- Right side panel of the skirt round a toolroom machine's iron base. It closes one side of the oil drip tray and hides the levelling feet.
- Datum: floor under the axis of the machine's ram; x right, y back, z up.
- Tray: its edge meets the panel at x = 537, from y = -472 to 942. Its upper face is at z = 525.
- End panels close both ends at y = -472 and 942. Their outer edges run through (x, z) = (465, 100), (540, 280) and (540, 540). Their top rims stop at x = 517.5.
- Levelling bolts stand at x = 390, y = -280, 260 and 800. Their 30 mm hexagons lie between z = 140 and 193 and are turned by spanner from outside.
- An M12 lifting eye passes through at y = -440, z = 503, into a steel beam behind. The beam takes the lifting load: with four eyes sharing 1,750 kg, about 440 kg.
- Dripping dielectric oil; workshop floor.
- 120 a year.

The panel must follow the end panels, hold back oil and let a spanner in. It is 3 mm S235 sheet, laser cut, bent with a 3 mm inside radius, then welded to the tray and coated with it.

- **Section:** two bends follow the end panels' edges, so the outer faces meet flush. The top stands 540 - 525 = 15 mm above the tray, which makes the lip that keeps oil in.
- **Rim:** the top folds in by 22 mm. This stiffens the long edge and ends 0.5 mm from the end panels' rims.
- **Length:** 1,414 mm fills the space between the end panels. The ends only butt against them, which doesn't hold oil. The rim hangs 537 - 525 = 12 mm above the tray, too low for a welding torch. So after coating, a bead of oil-proof sealant must run along the tray's edge and up both corners to the rim.
- **Arches:** three openings, 220 mm wide and 140 mm up the slope, reach z = 229, above the bolt heads. The bolts stand about 108 mm inside, so a spanner swings roughly 40° each way. A hexagon needs 60° in all.
- **Eye hole:** 13.5 mm clears the M12 thread, so the lifting load goes into the beam.

CAD program (OpenSCAD, mm):

```openscad
// Skirt right.

$fn = 96;
eps = 0.01;

CLEAR_12 = 13.5;  // ISO 273, medium

BASE_SOLE = 100;
FOOT_YS = [-280, 260, 800];
SKIRT_T = 3;
SKIRT_HALF = 540;
SKIRT_FRONT = -475;
SKIRT_BACK = 945;
SKIRT_TOP = 540;
SKIRT_KNEE = 280;
SKIRT_TUCK = 75;
SKIRT_RIM = 22;
EYE_Y = -440;
EYE_Z = 503;
ARCH_W = 220;
ARCH_H = 140;
ARCH_R = 30;

BEND_IN = SKIRT_T;             // inside bend radius
BEND_OUT = BEND_IN + SKIRT_T;  // outside bend radius
LEAN = atan(SKIRT_TUCK / (SKIRT_KNEE - BASE_SOLE));  // tucked panel from vertical

// Points on an arc about c, from angle a0 to a1.
function arc(c, r, a0, a1) =
    let (n = ceil($fn * abs(a1 - a0) / 360))
    [for (i = [0 : n]) let (a = a0 + (a1 - a0) * i / n) c + r * [cos(a), sin(a)]];

// Folded sheet section, in x and z.
module profile() {
    foot = [SKIRT_HALF - SKIRT_TUCK, BASE_SOLE];
    knee = [SKIRT_HALF - BEND_OUT, SKIRT_KNEE + BEND_OUT * tan(LEAN / 2)];
    top = [SKIRT_HALF - BEND_OUT, SKIRT_TOP - BEND_OUT];
    rim = SKIRT_HALF - SKIRT_RIM;
    polygon(concat(
        [foot],
        arc(knee, BEND_OUT, -LEAN, 0),
        arc(top, BEND_OUT, 0, 90),
        [[rim, SKIRT_TOP], [rim, SKIRT_TOP - SKIRT_T]],
        arc(top, BEND_IN, 90, 0),
        arc(knee, BEND_IN, 0, -LEAN),
        [foot + SKIRT_T * [-cos(LEAN), sin(LEAN)]]
    ));
}

module sheet() {
    translate([0, SKIRT_BACK - SKIRT_T, 0])
        rotate([90, 0, 0])
            linear_extrude(SKIRT_BACK - SKIRT_FRONT - 2 * SKIRT_T)
                profile();
}

module eye() {
    translate([SKIRT_HALF - SKIRT_T - eps, EYE_Y, EYE_Z])
        rotate([0, 90, 0])
            cylinder(d = CLEAR_12, h = SKIRT_T + 2 * eps);
}

// Arches over the feet, cut square to the tucked panel.
module arches() {
    translate([SKIRT_HALF - SKIRT_TUCK, 0, BASE_SOLE])
        rotate([0, LEAN, 0])
            rotate([90, 0, 90])
                linear_extrude(4 * SKIRT_T, center = true)
                    for (y = FOOT_YS)
                        translate([y, 0])
                            offset(r = ARCH_R)
                                square([ARCH_W - 2 * ARCH_R, 2 * ARCH_H - 2 * ARCH_R], center = true);
}

difference() {
    sheet();
    eye();
    arches();
}
```
